Design the load-bearing body of a twelve-place centrifuge rotor, 1,000 a year. Datum: the axis and the hub's 45 mm shoulder.

- Twelve loose liners lean 35° from the axis, feet outward. Mouth centres: 50 mm out, 16.5 mm up, the first 15° from the hub's groove. Each is 21.2 mm across for 30 mm, then 19.8 mm, with a hemispherical end centred 77.4 mm from the mouth.
- Hub: 24.97 mm pilot, 6.5 mm high; four M5 threads on a 35 mm circle, 45° from the groove. The groove's direction must show on top.
- Cover below: its back passes (radius, height) 44.5, -0.3; 48.1, -5.5; 48.3, -15.4; 55.7, -15.4; 79.6, -49.5. Its 203 mm rim meets you at -62.5.

At 12,000 rpm each place pulls 6.6 kN outward. Keep a factor of 2 on yield, 240 mm across and 2 kg.

Twelve pulls of 6.6 kN make 12 × 6.6 / 2π = 12.6 kN of hoop tension. The body's own 1.87 kg, on average 81 mm from the axis, adds 1.87 × 0.081 × 1257² / 2π = 38,000 N. A cut through a bore leaves about 810 mm² for these 51 kN, a mean of 63 MPa, so I take 7075-T6, turned from billet. It yields at about 400 MPa in this thickness, so the factor of 2 allows peaks of 3 times the mean. The peaks at the bores and pockets are not worked out yet, and must be before a rotor spins. Outside it is a 217 mm cone with a rounded rim.

The bores are 21.4 mm wide for the liners' heads and 20 mm below, which keeps 2.3 to 3.1 mm of outer wall along the seat. They end in hemispheres: a drill's point would touch the round liner only along a ring. Drilling is done in an indexing jig, and the floors are ball-milled.

The hollow follows the cover's sides at 0.3 mm and leaves 3.3 mm inboard of the seats. Two pockets between each pair of places, 14 and 22 mm across, remove about 0.36 kg; without them the body would exceed 2 kg.

The plate is 5.5 mm thick at the hub, for the screw holes, and thins to 4 mm. A 25 mm bore centres it on the pilot. Two engraved bars, 0.3 mm deep, show the groove.

The part in CadQuery (millimetres):

```python
"""Rotor body. Origin: middle of the top face."""

from math import asin, cos, degrees, radians, sin, tan
import cadquery as cq

PLACES, TUBE_ANGLE, FIRST_PLACE, SAMPLE_R = 12, 35, 15, 103
MOUTH_R, MOUTH_RISE = 50, 11  # middle of a sleeve's mouth: from the axis, and above the top face
EDGE, DRAFT, DRILL_ANGLE = 0.3, 1, 118
TUBE_FOOT_D = 17.2
SHANK_D = 19.8
SLEEVE_HEAD_L = 30
BODY_D, BODY_H, TOP_D, TOP_EDGE_R, CONE_ANGLE, RIM_R = 217, 68, 145, 0.5, 36, 16
BORE_D, SEAT_D, SEAT_FROM = 21.4, 20, SLEEVE_HEAD_L + 1  # the seat and its round floor carry the sleeve's shank all along
COVER_GAP = 0.3  # the hollow follows the cover's back
PLATE, WEB = 5.5, 4  # the plate thins outward from the hub, which spares the screw holes
POCKETS = ((14, 43), (22, 66))  # diameter, and place down the tubes: they take the dead weight from between the places
POCKET_TOP, POCKET_DEPTH = 18, 28.5  # from inward of the tubes' axes to the drill's tip
PILOT_D = 25
SCREWS, SCREW_CIRCLE, SCREW_HOLE = 4, 35, 5.3
BAR_R, BAR_L, BAR_W, BAR_CORNER, BAR_DEPTH = 16.5, 6, 2.4, 0.8, 0.3  # two engraved index bars, by which the groove is set on the driver
FOOT = 4
WELL_R, WELL_Z = 78, 16.5  # where the lowest wall meets the cone
LEDGE_Z, LEDGE_FILLET, RECESS_R, RECESS_Z = 49.5, 3, 46.5, 60.5
WALL = 1.6
HUB_D = 45
SIN = sin(radians(TUBE_ANGLE))
TAN = tan(radians(TUBE_ANGLE))
SLOPE = tan(radians(DRAFT))
POINT = 0.5 / tan(radians(DRILL_ANGLE / 2))  # height of a drill's cone, in diameters
TUBE_FOOT_Z = -(SAMPLE_R - TUBE_FOOT_D / 2 - MOUTH_R) / SIN  # centre of the sleeve's round floor
SEAT_FOOT_Z = TUBE_FOOT_Z + (SEAT_D - SHANK_D) / 2  # centre of the bore's round floor
RIM_Z = -(BODY_D / 2 - RIM_R - TOP_D / 2 + RIM_R / cos(radians(CONE_ANGLE))) / tan(radians(CONE_ANGLE))  # widest line
RIM_ANGLE = degrees(asin((BODY_H + RIM_Z) / RIM_R))  # from there to the bottom face
TOP_Z = FOOT + BODY_H
SEAT_Z = TOP_Z - PLATE
FLOOR_Z = SEAT_Z - COVER_GAP - WALL


def section(*corners):
    """A half section through corners (r, z) or (r, z, fillet)."""
    points = [corner[:2] for corner in corners]
    sketch = cq.Sketch().polygon(points + points[:1])
    for r, z, *radius in corners:
        if radius:
            sketch = sketch.reset().vertices(cq.selectors.NearestToPointSelector((r, z, 0))).fillet(radius[0])
    return sketch.reset()


def dish(back):
    """Corners (r, z, fillet) of the cover's steps, from the well up to the floor, so far behind its underside."""
    knee, shoulder = back * tan(radians(TUBE_ANGLE / 2)), back * tan(radians(45 - TUBE_ANGLE / 2))
    return [(WELL_R + back, WELL_Z + knee, 1 + back),
            (WELL_R - (LEDGE_Z - WELL_Z) * TAN + shoulder, LEDGE_Z + back, LEDGE_FILLET + back),
            (RECESS_R + (RECESS_Z - LEDGE_Z) * SLOPE + back, LEDGE_Z + back, 1 if back else 2),
            (RECESS_R + back, RECESS_Z + knee, 1 + back),
            (RECESS_R - (FLOOR_Z - RECESS_Z) * TAN + shoulder, FLOOR_Z + back, 1 + back)]


def hollow():
    """Corners of the body's hollow, from the bottom face to the pilot bore."""
    mouth = WELL_R + WALL + COVER_GAP + (WELL_Z - FOOT) * SLOPE
    *steps, (corner, _, blend) = [(r, z - TOP_Z, radius) for r, z, radius in dish(WALL + COVER_GAP)]
    return [(mouth + 1, -BODY_H), (mouth, 1 - BODY_H), *steps, (corner - (PLATE - WEB) * TAN, -WEB, blend),
            (HUB_D / 2, -PLATE), (PILOT_D / 2 + EDGE, -PLATE), (PILOT_D / 2, EDGE - PLATE)]


def at_place(tool, i):
    """The tool at a sleeve's mouth on the body, its z pointing out along the tube."""
    return (
        tool.rotate((0, 0, 0), (0, 1, 0), -TUBE_ANGLE)
        .translate((MOUTH_R, 0, MOUTH_RISE))
        .rotate((0, 0, 0), (0, 0, 1), FIRST_PLACE + i * 360 / PLACES)
    )


rim_x = BODY_D / 2 - RIM_R
body = (
    cq.Workplane("XZ")
    .moveTo(0, 0)
    .lineTo(TOP_D / 2, 0)
    .lineTo(rim_x + RIM_R * cos(radians(CONE_ANGLE)), RIM_Z + RIM_R * sin(radians(CONE_ANGLE)))
    .threePointArc((BODY_D / 2, RIM_Z), (rim_x + RIM_R * cos(radians(RIM_ANGLE)), -BODY_H))
    .lineTo(0, -BODY_H)
    .close()
    .revolve(360, (0, 0, 0), (0, 1, 0))
    .edges(">Z")
    .fillet(TOP_EDGE_R)
)
body = body.cut(
    cq.Workplane("XZ")
    .placeSketch(section((0, -BODY_H), *hollow(), (PILOT_D / 2, 0), (0, 0)))
    .revolve(360, (0, 0, 0), (0, 1, 0))
)
body = body.cut(
    cq.Workplane("XY")
    .polarArray(SCREW_CIRCLE / 2, 45, 360, SCREWS)
    .circle(SCREW_HOLE / 2)
    .extrude(-BODY_H)
)

# a head, a slope of 45 degrees and a shank with a round end; it runs down from z = 0
bore = (
    cq.Workplane("XZ")
    .moveTo(0, 0)
    .lineTo(BORE_D / 2, 0)
    .lineTo(BORE_D / 2, -SEAT_FROM)
    .lineTo(SEAT_D / 2, -SEAT_FROM - (BORE_D - SEAT_D) / 2)
    .lineTo(SEAT_D / 2, SEAT_FOOT_Z)
    .threePointArc(
        (SEAT_D / 2 * cos(radians(45)), SEAT_FOOT_Z - SEAT_D / 2 * sin(radians(45))),
        (0, SEAT_FOOT_Z - SEAT_D / 2),
    )
    .close()
    .revolve(360, (0, 0, 0), (0, 1, 0))
)
for i in range(PLACES):
    body = body.cut(at_place(bore, i))

# midway between the places, square to the hollow's cone
for d, down in POCKETS:
    pocket = (
        cq.Workplane("XZ")
        .polyline([(0, 0), (d / 2, 0), (d / 2, POINT * d - POCKET_DEPTH), (0, -POCKET_DEPTH)])
        .close()
        .revolve(360, (0, 0, 0), (0, 1, 0))
        .rotate((0, 0, 0), (0, 1, 0), -90)
        .translate((-POCKET_TOP, 0, -down))
    )
    for i in range(PLACES):
        body = body.cut(at_place(pocket, i + 0.5))

bars = (
    cq.Workplane("XY")
    .pushPoints([(BAR_R, 0), (-BAR_R, 0)])
    .rect(BAR_L, BAR_W)
    .extrude(-BAR_DEPTH)
    .edges("|Z")
    .fillet(BAR_CORNER)
)

result = body.cut(bars)
```
